- Blows nitrogen inwards and down into the top of a burner's riser, evenly all round. 100 a year.
- Clamped in a stack of discs 228.6 mm across, by eight M14 × 60 bolts on a 190.5 mm circle that straddle the centre lines. The bolts leave room for a part up to 15 mm thick between gaskets.
- Below: a 1.5 mm gasket, bore 114.3 mm, on a flange of 102.3 mm bore. The flange has a recess 113.5 mm across and 4.5 mm deep.
- Above: an equal gasket under a flat cover. The cover's gas openings reach 55 mm from the axis and must stay clear.
- Nitrogen comes by two tubes of 10 mm outside diameter, on opposite sides, level and on a centre line. One of them is the 6 mm long end of a weld connector, whose barrel behind it is 15 mm across.
- It is taken off for each cleaning, and must not go back upside down.
- Hydrides, steam and silica dust pass through the middle.

Even jets need a roomy channel behind them. I cut a groove 8 mm wide and 10.5 mm deep into the top face, where the gasket closes it. Its 84 mm² is over twice the 12 × 3.14 = 38 mm² of the twelve 2 mm jets, so pressure stays nearly equal round the ring.

The jets slope down at 30° into the bore. They come out in a cone that is square to them, so the drill starts on a flat footing, from below.

- Thickness is 14 mm: a 10.1 mm weld socket for each tube then has 1.9 mm of metal above and below. The plain tube's socket is 6 mm deep. At that depth the connector's 15 mm barrel would land on the rim and overhang it by 0.5 mm above and below, where a fillet weld finds no footing. So the connector's socket is only 3 mm deep, and 3 mm of its 10 mm end stay bare for the weld.
- The bore is 102.3 mm like the flange's, and flares to 112.3 mm at the top, beyond the cover's openings.
- A spigot, 113 mm across and 5 mm long, enters the flange's recess and stops 1 mm short of its floor. Upside down, it would hold the cover off its gasket.

The ring is laser-cut from 316L plate, which resists the gases and takes the welds. It is turned, the groove is milled, and ports and jets are drilled in a jig.

CAD program (build123d, mm):

```python
"""Purge ring. Two radial ports feed a groove under the upper gasket; jets lead from it down into the bore.
Its spigot enters the riser flange; upside down, it would hold the cover off its gasket."""

import math
from build123d import *

DRILL_POINT = 0.3
EDGE = 0.5
PIPE_D, PIPE_WALL = 114.3, 6
BORE_R = PIPE_D / 2 - PIPE_WALL
WELD_GAP = 0.1
FLANGE_D, BOLT_CIRCLE, BOLTS = 228.6, 190.5, 8
RING_T = 14
BOLT_HOLE = 16.5  # coarse for M14, and passes a 5/8 in bolt
RING_SOCKET, CONNECTOR_SOCKET = 6, 3  # the shallow one keeps the weld connector's barrel off the rim
GROOVE_IN, GROOVE_OUT, GROOVE_FLOOR, RING_CHAMFER, RING_FLARE, PURGE_JETS, JET_ANGLE = 66, 74, 3.5, 3, 5, 12, 30
JET_FACE = RING_CHAMFER / math.tan(math.radians(JET_ANGLE))
SPIGOT_D = 113
SPIGOT_HIGH = 5
PURGE_BORE, PURGE_JET, PURGE_JET_LONG = 6, 2, 17
PURGE_TUBE = 10
X = Vector(1, 0, 0)
Z = Vector(0, 0, 1)
UP = (Align.CENTER, Align.CENTER, Align.MIN)
CUT = Mode.SUBTRACT


def at(origin, z_dir=Z, x_dir=None):
    """The place whose own z points along z_dir; unless x_dir says otherwise, its own y is upright."""
    level = Z.cross(z_dir)
    return Plane(origin, x_dir or (level if level.length > 1e-6 else X), z_dir).location


def heading(angle):
    return X.rotate(Axis.Z, angle)


def circle_of(d, count, start):
    return [heading(start + 360 * k / count) * d / 2 for k in range(count)]


BOLT_HOLES = circle_of(BOLT_CIRCLE, BOLTS, 180 / BOLTS)
JET_MOUTHS = [(p + Z * JET_FACE / 2, (p.normalized() * JET_FACE + Z * RING_CHAMFER).normalized()) for p in circle_of(2 * BORE_R + RING_CHAMFER, PURGE_JETS, 180 / PURGE_JETS)]


def rod(d, start, end, plane=Plane.XY, mode=Mode.ADD):
    """A cylinder along the plane's normal."""
    with Locations(plane.offset(min(start, end))):
        Cylinder(d / 2, abs(end - start), align=UP, mode=mode)


def bore(d, start, end, plane=Plane.XY):
    rod(d, start, end, plane, CUT)


def turned(*profile, mode=Mode.ADD):
    """A profile of (radius, z), revolved about z."""
    with BuildSketch(Plane.XZ) as half:
        Polygon(*profile, align=None)
    revolve(half.sketch, Axis.Z, mode=mode)


def drilled(d, deep, plane):
    """A blind hole that ends in the drill's point, in the face on which the plane lies."""
    bore(d, 0, -deep, plane)
    with Locations(plane.offset(-deep - DRILL_POINT * d)):
        Cone(0, d / 2, DRILL_POINT * d, align=UP, mode=CUT)


def face(origin, z_dir, x_dir=None):
    return Plane(at(origin, z_dir, x_dir))


def flange_disc(t, edge=EDGE):
    """A disc of the flange stack; its bolt holes straddle the centre lines."""
    with BuildPart() as disc:
        rod(FLANGE_D, 0, t)
        if edge:
            chamfer(disc.edges().filter_by(GeomType.CIRCLE), edge)
        with Locations(*BOLT_HOLES):
            Cylinder(BOLT_HOLE / 2, t, align=UP, mode=CUT)
    return disc.part


lip = BORE_R + RING_CHAMFER
with BuildPart() as ring:
    add(flange_disc(RING_T))
    turned((0, 0), (SPIGOT_D / 2, 0), (SPIGOT_D / 2, EDGE - SPIGOT_HIGH), (SPIGOT_D / 2 - EDGE, -SPIGOT_HIGH), (0, -SPIGOT_HIGH))
    turned((0, -SPIGOT_HIGH), (lip, -SPIGOT_HIGH), (lip, 0), (BORE_R, JET_FACE), (BORE_R, RING_T - RING_FLARE), (BORE_R + RING_FLARE, RING_T), (0, RING_T), mode=CUT)
    turned((GROOVE_IN, GROOVE_FLOOR), (GROOVE_OUT, GROOVE_FLOOR), (GROOVE_OUT, RING_T), (GROOVE_IN, RING_T), mode=CUT)
    for way, deep in ((X, RING_SOCKET), (-X, CONNECTOR_SOCKET)):
        bore(PURGE_BORE, GROOVE_OUT - 2, FLANGE_D / 2, face((0, 0, RING_T / 2), way))
        drilled(PURGE_TUBE + WELD_GAP, deep, face(way * FLANGE_D / 2 + Z * RING_T / 2, way))
    for mouth, way in JET_MOUTHS:
        bore(PURGE_JET, -1, PURGE_JET_LONG, face(mouth, way))

result = ring.part
```
